One end of a ceramic fuse housing is closed by a plate that also carries a lug for the pulling handle and a small spring. Datum: the housing's axis at the plate's inner face.

- The housing is a bulged 59 mm square. Its end bevels away at 45° from 27.5 above the axis.
- A paper gasket, 0.42 thick when squeezed, lies between the housing's end and the plate. It keeps the housing's sand in and closes round the wire.
- Four 3.9 screws on a 40.5 square; the ceramic's holes may each stray 0.2 in both directions.
- A blade, 6 × 25 upright, is centred 3 below the axis. Two M4 screws at its mid-height, 9 either side, tie it to the plate.
- Lug: T-shaped, 6 neck starting 32.5 up, about 10 high, 2.5 ±0.5 thick. Its inner face lies between 2.2 inside the datum and 0.3 outside, its outer face 0.8 to 3.3 outside.
- Pull: 200 N upward, 400 N if the handle grips unevenly.
- The spring's base is 0.12 thick, with two 2.6 holes 5 either side, 20.5 up. A 5 wide flag folds down between them.
- A 0.2 wire passes 15 up.
- 200,000 yearly.

A flat closure with a lug suits one stamping, and 5052-H32 aluminium is strong enough yet still forms. The sheet is 2 mm. On its own it would sit at the lug's lower limit, so the lug's rim is pressed 0.7 mm inward, over the housing's bevel. A T-shaped rib stays standing, and the lug measures 2.7 mm overall. The neck's 12 mm² sees 33 MPa at 400 N.

Corner holes of 4.8 mm give the screws 0.45 mm of play all round, more than the ceramic's scatter. The blade's slot has 0.25 mm.

The spring needs no bought rivets. Two 2.5 mm pegs are extruded from pits 3 mm wide and 0.7 deep on the inner face, which supply just the metal for pegs 1 mm tall. Once the spring lies over them, they are headed to 3.4 mm. The heads stand 6.6 mm apart, so the flag passes between them. A 1.6 mm hole lets the wire through easily.

CAD program (build123d, mm):

```python
"""Indicator plate. Two pegs are extruded in the press. They locate the indicator spring, and are then headed over it."""

from math import radians, sqrt, tan
from build123d import *

BODY_W = 59
SIDE_R = 130
CORNER_R = 8
SCREW_PITCH = 40.5
BLADE_T = 6
BLADE_H = 25
BLADE_DROP = 3
EDGE_ANGLE = 60
EDGE_R = 0.5
PLATE_T, PLATE_INSET, SLOT_PLAY = 2, 0.5, 0.25
SHOULDER_W, SHOULDER_Y, SHOULDER_ROOT_R = 19, 32.5, 3
NECK_W, NECK_R = 6, 0.5
HEAD_W, HEAD_H, LUG_TOP, HEAD_R = 10.5, 7.5, 43, 1.2
RIB_STEP, RIB_W, RIB_Y, RIB_ROOT_R, RIM_W = 0.7, 2, 28.3, 4.5, 23
PAD_W, PAD_H, PAD_R = 5.2, 3.6, 0.5
BLADE_SCREW_PITCH = 18
CORNER_HOLE_D, BLADE_HOLE_D, WIRE_HOLE_D = 4.8, 4.5, 1.6
PEG_D, PEG_H, PEG_PITCH, PEG_Y, PEG_HEAD_D = 2.5, 1, 10, 20.5, 3.4  # rivets raised from the plate
PIT_D, PIT_DEPTH = 3, 0.7  # each is extruded from a wider pit
LEAF_T = 0.12
WIRE_Y = 15
CORNERS = [(x * SCREW_PITCH / 2, y * SCREW_PITCH / 2) for y in (1, -1) for x in (-1, 1)]
BLADE_SCREWS = [(x * BLADE_SCREW_PITCH / 2, -BLADE_DROP) for x in (-1, 1)]
PEGS = [(x * PEG_PITCH / 2, PEG_Y) for x in (-1, 1)]
ON_BASE = (Align.CENTER, Align.MIN)
UNDER_TOP = (Align.CENTER, Align.MAX)


def corners_at(sketch, width, y0, y1):
    """The corners of a symmetric sketch that are width apart, from height y0 to y1."""
    return [v for v in sketch.vertices() if abs(abs(v.X) - width / 2) < 0.01 and y0 - 0.01 < v.Y < y1 + 0.01]


def body_outline(inset=0):
    with BuildSketch() as outline:
        Circle(BODY_W)
        for centre in PolarLocations(SIDE_R - BODY_W / 2, 4).local_locations:
            with Locations(centre):
                Circle(SIDE_R - inset, mode=Mode.INTERSECT)
        fillet(outline.vertices(), CORNER_R - inset)
    return outline.sketch


def blade_section(play=0):
    """Round on top, with a V below that spreads the jaws."""
    half, slope = BLADE_T / 2, tan(radians(EDGE_ANGLE / 2))
    crown = BLADE_H / 2 - half
    apex = EDGE_R - BLADE_H / 2 - EDGE_R * sqrt(1 + 1 / slope**2)
    with BuildSketch() as section:
        with BuildLine():
            Polyline((-half, crown), (-half, apex + half / slope), (0, apex), (half, apex + half / slope), (half, crown))
            CenterArc((0, crown), half, 0, 180)
        make_face()
        fillet(section.vertices().sort_by(Axis.Y)[0], EDGE_R)
        if play:
            offset(amount=play)
    return section.sketch


def plate_outline():
    with BuildSketch() as outline:
        add(body_outline(PLATE_INSET))
        Rectangle(SHOULDER_W, SHOULDER_Y, align=ON_BASE)
        Rectangle(NECK_W, LUG_TOP, align=ON_BASE)
        with Locations((0, LUG_TOP)):
            Rectangle(HEAD_W, HEAD_H, align=UNDER_TOP)
        fillet(corners_at(outline, HEAD_W, LUG_TOP, LUG_TOP), HEAD_R)
        fillet(corners_at(outline, HEAD_W, SHOULDER_Y, LUG_TOP - HEAD_H), NECK_R)
        fillet(corners_at(outline, SHOULDER_W, 0, BODY_W / 2), SHOULDER_ROOT_R)
        fillet(corners_at(outline, SHOULDER_W, SHOULDER_Y, SHOULDER_Y) + corners_at(outline, NECK_W, SHOULDER_Y, LUG_TOP - HEAD_H), NECK_R)
    return outline.sketch


def lug_rim():
    """The field that is pressed inward, which leaves a T-shaped rib standing on the lug."""
    with BuildSketch() as rim:
        with Locations((0, RIB_Y)):
            Rectangle(RIM_W, LUG_TOP - RIB_Y + HEAD_H, align=ON_BASE)
        Rectangle(RIB_W, LUG_TOP - HEAD_H / 2, align=ON_BASE, mode=Mode.SUBTRACT)
        with Locations((0, LUG_TOP - HEAD_H / 2)):
            RectangleRounded(PAD_W, PAD_H, PAD_R, mode=Mode.SUBTRACT)
        fillet(corners_at(rim, RIB_W, RIB_Y, RIB_Y), RIB_ROOT_R)
    return rim.sketch


def end_holes():
    """The blade's slot and six screw holes, alike in plates and gaskets."""
    with BuildSketch() as holes:
        with Locations((0, -BLADE_DROP)):
            add(blade_section(SLOT_PLAY))
        with Locations(CORNERS):
            Circle(CORNER_HOLE_D / 2)
        with Locations(BLADE_SCREWS):
            Circle(BLADE_HOLE_D / 2)
    return holes.sketch


def end_plate(hole_d, hole_y):
    with BuildPart() as plate:
        with BuildSketch():
            add(plate_outline())
            add(end_holes(), mode=Mode.SUBTRACT)
            with Locations((0, hole_y)):
                Circle(hole_d / 2, mode=Mode.SUBTRACT)
        extrude(amount=PLATE_T)
        for z, mode in ((0, Mode.ADD), (PLATE_T, Mode.SUBTRACT)):
            with BuildSketch(Plane.XY.offset(z)):
                add(plate_outline())
                add(lug_rim(), mode=Mode.INTERSECT)
            extrude(amount=-RIB_STEP, mode=mode)
    return plate.part


headed = True

head_h = (PEG_H - LEAF_T) * (PEG_D / PEG_HEAD_D) ** 2
pegs = [(PLATE_T, PEG_D, PEG_H)]
rivets = [(PLATE_T, PEG_D, LEAF_T), (PLATE_T + LEAF_T, PEG_HEAD_D, head_h)]
with BuildPart() as plate:
    add(end_plate(WIRE_HOLE_D, WIRE_Y))
    with BuildSketch(), Locations(PEGS):
        Circle(PIT_D / 2)
    extrude(amount=PIT_DEPTH, mode=Mode.SUBTRACT)
    for z, d, height in rivets if headed else pegs:
        with BuildSketch(Plane.XY.offset(z)), Locations(PEGS):
            Circle(d / 2)
        extrude(amount=height)

result = plate.part
```
